- Closes the end of a gripper finger's two roller races, so that the rows cannot creep out. The push is light.
- Datum: centre of the finger's end face, level with the races.
- Races: one on each side, cut in from y ±2.5 to about ±1.34.
- Held by one M1.6 screw at the centre, with a head 2.8 mm across and 0.5 mm high.
- Thin roller cages slide past on both sides, from y ±2.55 outward. They must not be touched.
- Room: 1.05 mm in front of the end face for stopper and screw head together; 2.4 mm above the centre to a soft cover.
- Fitted by hand, in grease, at the bench.
- 12,000 a year.

Two races have to be shut by something held on a single screw. A rectangular plate would need setting square, and could turn into a cage as the screw is tightened. A round disc works at any angle.

Its diameter is 4.4 mm. The rim at 2.2 mm covers most of each race's depth, and stays 0.35 mm clear of the cages and 0.2 mm below the cover. The hole is 1.7 mm for the M1.6 screw.

Thickness comes from the room in front: 0.46 mm of disc and 0.5 mm of head make 0.96 mm, inside 1.05 mm. Since the rollers only lean on it lightly, that is ample.

At 12,000 a year it is stamped from 304 strip. A compound die pierces and blanks in one stroke, so hole and rim stay concentric, and tumbling takes off the burr.

The model, in FreeCAD:

```python
"""Stopper, drawn lying flat: z = 0 is the face against the finger's end, and z points out from the finger, not up toward the cover."""

import FreeCAD as App
import Part
from FreeCAD import Vector

STOPPER_D, STOPPER_HOLE, STOPPER_T = 4.4, 1.7, 0.46  # round, so that it shuts the races and clears the cages however it is turned

stopper = Part.makeCylinder(STOPPER_D / 2, STOPPER_T)
stopper = stopper.cut(Part.makeCylinder(STOPPER_HOLE / 2, STOPPER_T + 2, Vector(0, 0, -1)))

result = stopper
Part.show(result)
```
